Two plastic covers meet at the front of a moving carriage. On each side an upright support inside must carry the edges of both. Datum: the lower of two M5 posts, y forward, z up.

- Posts end on one plane, at (0, 0) and (0, 125).
- Upper cover: screw at (60.2, 149.7) on its outside, driven square to a skin that faces 30.5° above level.
- Lower cover: screw at (111.6, -10), where the skin faces 5° above level.
- Both skins are 3 mm thick. The screws are M4 x 12, in the support's mid-plane.
- An M4 spacer stud, 8 mm long, also stands on the support at (-30, 55), and holds the upper cover's side.
- The covers' seam lies at (106, 54), and must stay free.
- Load: a hand leaning on the covers, 100 N. Dry room.
- 80 a year; one design for left and right.

All the fixings lie in or square to one plane, so the support is a flat plate: 10 mm 6061-T6, laser-cut, then drilled and tapped.

The thickness comes from the cover screws, which enter the plate's edge. An M4 thread in the middle of 10 mm leaves 3 mm on each side. Each thread starts on an 18 mm wide land, cut square to its screw and 3.1 mm inside the cover's outer surface, so the skin lies flat with 0.1 mm to spare.

Between the lands the front edge runs straight, about 13 mm behind the skin at the seam, so neither cover's edge touches it. The back edge passes 12 mm behind the spacer.

Two 5.5 mm holes fit the posts, and a through thread takes the spacer from either face. That lets the same piece serve on both sides.

CAD program (CadQuery, mm):

```python
"""Hood rib."""

import math
import cadquery as cq

PITCH = {3: 0.5, 4: 0.7, 5: 0.8, 6: 1, 8: 1.25, 10: 1.5, 12: 1.75, 16: 2}
CLEAR = {3: 3.4, 4: 4.5, 5: 5.5, 6: 6.6, 8: 9, 10: 11, 12: 13.5, 16: 17.5}
SHELL = 3
RIB_POSTS = [(-467, 205), (-467, 330)]
HOOD_RIB_T = 10
HOOD_ARC = ((7, 40), 620)
SEAM = (-573, 259)
CHIN_LEAN = 5
HOOD_SIDE_SCREWS, BAND_SCREW_ANGLE, CHIN_SCREW_Z = [(-143, 523.5), (-437, 260)], 149.5, 195


def sin(angle):
    return math.sin(math.radians(angle))


def cos(angle):
    return math.cos(math.radians(angle))


def tan(angle):
    return math.tan(math.radians(angle))


def tap(point, way, d, depth):
    """Blind threads, with three pitches of core hole under them."""
    core = d - PITCH[d]
    floor = -depth - 3 * PITCH[d]
    plane = cq.Plane(origin=(*point, HOOD_RIB_T / 2), xDir=(*way, 0), normal=(0, 0, 1))
    return (
        cq.Workplane(plane)
        .polyline([
            (0, 0),
            (0, d / 2),
            (-depth, d / 2),
            (-depth, core / 2),
            (floor, core / 2),
            (floor - core / 2 / tan(59), 0),
        ])
        .close()
        .revolve(360, (0, 0), (1, 0))
    )


BAND_WAY, CHIN_WAY = (cos(BAND_SCREW_ANGLE), sin(BAND_SCREW_ANGLE)), (-cos(CHIN_LEAN), sin(CHIN_LEAN))
BAND_SCREW = (HOOD_ARC[0][0] + BAND_WAY[0] * HOOD_ARC[1], HOOD_ARC[0][1] + BAND_WAY[1] * HOOD_ARC[1])
CHIN_SCREW = (SEAM[0] - (SEAM[1] - CHIN_SCREW_Z) * tan(CHIN_LEAN), CHIN_SCREW_Z)


def make_hood_rib():
    """Flat, with x to the rear and y up; the datum, the lower post, is at (-467, 205). Its two lands carry the upper and the lower cover."""
    lands = [
        ((x - (SHELL + 0.1) * way[0], y - (SHELL + 0.1) * way[1]), way)
        for (x, y), way in [(BAND_SCREW, BAND_WAY), (CHIN_SCREW, CHIN_WAY)]
    ]
    edges = [(x + k * way[1], y - k * way[0]) for (x, y), way in lands for k in (9, -9)]
    rib = (
        cq.Workplane("XY")
        .polyline([*edges, (-500, 175), (-425, 190), (-425, 280), (-452, 345)])
        .close()
        .extrude(HOOD_RIB_T)
        .faces(">Z")
        .workplane(origin=(0, 0, 0))
        .pushPoints(RIB_POSTS)
        .hole(CLEAR[5])
        .pushPoints(HOOD_SIDE_SCREWS[1:])
        .hole(4)
    )
    for point, way in lands:
        rib = rib.cut(tap(point, way, 4, 11))
    return rib


result = make_hood_rib()
```
